Each side of an unmanned vehicle's front axle box needs an upright wall that carries a gearmotor and guides a sliding steering bar. Positions are (back, up) in mm from its front lower corner.

- Permanently joined to the aluminium floor, the front bulkhead, a cross wall 221 back and a top frame 247.5 up. A 6 mm gusset joins it along the outside, 102 to 108 up.
- Two bracket tabs, 6 x 20 high, pass through at (79, 98) and (79, 198).
- Motor at (38, 43): pilot 50, four M5 on a 70 circle at 45°, 50 N m peak.
- Bar guide at (134, 83): spigot 47.7 x 23.7. M4 screws enter from outside, 31 to each side, and together pull outwards with 1,500 N.
- Servo shelf: M5 screws pass inwards at (61, 140) and (181, 140).
- Connector M16 at (186, 196).
- Mud outside; 200 a year.

Everything here lies in one plane and the edges are welded, so the wall is a flat laser-cut blank of 5052-H32, which welds well. It is 3 mm thick. At peak torque each motor screw carries 50 / (4 × 0.035) = 357 N, which bears on 5 x 3 mm at 24 MPa.

Three millimetres holds only about four turns of an M4 thread. The guide's two holes are therefore 5.4 mm, for clinch nuts pressed in from inside. The outward pull, 750 N each, then draws the nuts against the sheet. The guide opening ends 7 mm below the gusset, which stiffens the wall there.

The guide opening is 48 x 24 mm and the motor's is 50.3 mm, both close enough to locate their parts. The slots for the tabs have 0.2 mm of play, so they place the bracket for welding. The shelf screws and the connector get plain clearance holes.

The part in build123d (millimetres):

```python
"""Front axle wall. x runs back and y up, from the vehicle's own origin: the wall's front lower corner lies at (-376, 172)."""

import math
from build123d import *

AXLE_Y = 338
BAY = 38  # half the room between a bulkhead and its pivot bracket
DRIVE_Z = 215
MOTOR_PILOT = 50
MOTOR_PCD = 70
TIE_INNER = (155, 80, 254)
BAR = 16
BAR_WIDE = 44
BAR_Y, BAR_Z = TIE_INNER[1] + BAR - AXLE_Y, TIE_INNER[2] + 1
SHELF_Z = 290
SHELF_SCREWS = [(y, SHELF_Z + 22) for y in (-315, -195)]
GUIDE_SCREWS = (-31, 31)
DECK = 433
BELLY = 169
SKIN = 3
WALL_T = 3
BULKHEAD_T = 6
CROSS_Y = 155
FLOOR, END_Y = BELLY + SKIN, AXLE_Y + BAY
DECK_T = 3
GASKET_T = 2.5
FRAME_T = 5
DECK_Z = DECK - SKIN - DECK_T
FRAME_Z = DECK_Z - GASKET_T - FRAME_T
TAB_L, TAB_PLAY, BRACKET_TABS, LUG_TAB = 20, 0.2, (270, 370), 242  # tabs set the pivot bracket in this wall for welding; LUG_TAB serves only the rear wall, which is not steered
FEED_D = 16
WALL_FEED = (-190, 368)
AIR_D = 76
FAN_PITCH = 71.5
FAN_SCREWS = [(u * FAN_PITCH / 2, v * FAN_PITCH / 2) for u in (-1, 1) for v in (-1, 1)]
OUTLET = (-228, 365)
CLEAR = {2.5: 2.9, 3: 3.4, 4: 4.5, 5: 5.5, 6: 6.6, 8: 8.4, 10: 10.2}
CLINCH = {4: 5.4, 5: 6.4, 6: 8.7}


def path(points, closed=False):
    """Lines through (u, v) points; a third number rounds that corner."""
    spots, edges, ends = [Vector(p[0], p[1]) for p in points], [], []
    for k, p in enumerate(points):
        radius, here = (p[2] if len(p) > 2 else 0), spots[k]
        if not radius:
            ends.append((here, here))
            continue
        back, on = (spots[k - 1] - here).normalized(), (spots[(k + 1) % len(spots)] - here).normalized()
        half = math.acos(back.dot(on)) / 2
        ends.append((here + back * (radius / math.tan(half)), here + on * (radius / math.tan(half))))
        edges.append(Edge.make_three_point_arc(ends[-1][0], here + (back + on).normalized() * (radius / math.sin(half) - radius), ends[-1][1]))
    return edges + [Edge.make_line(a[1], b[0]) for a, b in zip(ends, ends[1:] + ends[:closed]) if (a[1] - b[0]).length > 1e-6]


def outline(*points):
    face = Face(Wire.combine(path(points, True))[0])
    return face if face.normal_at().Z > 0 else -face


def holes(spots, d):
    """Round holes in the sketch that is being built."""
    with Locations(*spots):
        Circle(d / 2, mode=Mode.SUBTRACT)


def moved(spots, by):
    return [(x + by[0], y + by[1]) for x, y in spots]


def circle_of(pcd, count, start):
    return [(pcd / 2 * math.cos(a), pcd / 2 * math.sin(a)) for a in (math.radians(start + 360 * k / count) for k in range(count))]


TOE_LUG_Y = TIE_INNER[1] + BAR / 2 + BULKHEAD_T / 2
steered = True

with BuildPart() as wall:
    with BuildSketch():
        add(outline((-END_Y, FLOOR), (-CROSS_Y, FLOOR), (-CROSS_Y, FRAME_Z), (-END_Y, FRAME_Z)))
        holes([(-AXLE_Y, DRIVE_Z)], MOTOR_PILOT + 0.3)  # gearmotor flange: pilot 50, four M5 on a 70 circle
        holes(moved(circle_of(MOTOR_PCD, 4, 45), (-AXLE_Y, DRIVE_Z)), CLEAR[5])
        with Locations(*[(BAY + BULKHEAD_T / 2 - AXLE_Y, z) for z in BRACKET_TABS], *[(TOE_LUG_Y - AXLE_Y, LUG_TAB)] * (not steered)):
            Rectangle(BULKHEAD_T + TAB_PLAY, TAB_L + TAB_PLAY, mode=Mode.SUBTRACT)
        if steered:
            with Locations((BAR_Y, BAR_Z)):
                RectangleRounded(BAR_WIDE + 4, BAR + 8, 2, mode=Mode.SUBTRACT)
            holes([(BAR_Y + y, BAR_Z) for y in GUIDE_SCREWS], CLINCH[4])
            holes(SHELF_SCREWS, CLEAR[5])
            holes([WALL_FEED], FEED_D + 0.3)
        else:
            holes([OUTLET], AIR_D)
            holes(moved(FAN_SCREWS, OUTLET), CLINCH[4])
    extrude(amount=WALL_T / 2, both=True)

result = wall.part
```
